- This weight is kept at chamber temperature, -30 °C, and lowered onto fresh tissue to freeze it from above.
- Tissue: up to 30 mm across and about 5 mm high, or 3.5 g, on a 30 mm disc. The weight should take up its heat of freezing and stay well below 0 °C.
- The weight may come down 0.8 mm off the disc's centre. The edge of the next disc is 25 mm from that centre.
- It hangs on an upright 8 mm rod, whose lower end has an M6 thread. Thread and undercut together are 10 mm long, and the rod's shoulder seats on the weight.
- Parked, it has 26 mm of height between a lid that is lifted below it and a fixed arm above.
- It touches tissue and is wiped with 70% ethanol.
- Yearly need: 400.

The weight is a store of cold, so heat capacity decides the material. Freezing 3.5 g of tissue releases about 3.5 x 334 = 1,170 J. A stainless cylinder 40 mm across and 20 mm high weighs 0.195 kg and takes up 0.195 x 500 = 97 J/K, so it warms by 12 K. The same cylinder in aluminium would warm by about 20 K. Stainless also bears ethanol and tissue without a coating, though it conducts heat more slowly, so the freezing time must be tested.

At 40 mm the weight passes the next disc with 4 mm left at the worst offset. The 1.5 mm chamfers leave a flat face of 37 mm, which still covers a 30 mm specimen. The height of 20 mm leaves 6 mm of the parking room free.

The M6 thread is 13 mm deep for the rod's 10 mm, so the shoulder seats first. Its pilot hole stops 4 mm above the lower face, which stays unbroken. It is turned from 303 bar and passivated.

CAD program (build123d, mm):

```python
"""Extractor weight."""

from build123d import *

PITCH = {2: 0.4, 3: 0.5, 4: 0.7, 5: 0.8, 6: 1, 8: 1.25, 10: 1.5}
Z = Vector(0, 0, 1)
WEIGHT = 40
WEIGHT_H = 20


def seats(way, at, points):
    """Places on the plane at that distance along an axis, each facing that way."""
    axis = [abs(c) for c in way].index(1)
    return [Plane((*p[:axis], at, *p[axis:]), z_dir=way).location for p in points]


def holes(d, depth, places):
    with Locations(*places):
        Hole(d / 2, depth)


def tapped(m, depth, places):
    holes(m, depth, places)
    holes(m - PITCH[m], depth + 3 * PITCH[m], places)


def turned(*points):
    """Revolves an outline of (radius, z) about z."""
    revolve(Plane.XZ * Face(Wire.make_polygon(points)), Axis.Z)


def shaft(start, *steps, edge=0.5):
    """Steps of (diameter, end) along z, with both ends chamfered."""
    ends = [start, *(z for _, z in steps)]
    line = [(d / 2, z) for (d, _), a, b in zip(steps, ends, ends[1:]) for z in (a, b)]
    (r0, z0), (r1, z1) = line[0], line[-1]
    turned((0, z0), (r0 - edge, z0), (r0, z0 + edge), *line[1:-1], (r1, z1 - edge), (r1 - edge, z1), (0, z1))


with BuildPart() as weight:
    shaft(0, (WEIGHT, WEIGHT_H), edge=1.5)
    tapped(6, 13, seats(Z, WEIGHT_H, [(0, 0)]))

result = weight.part
```
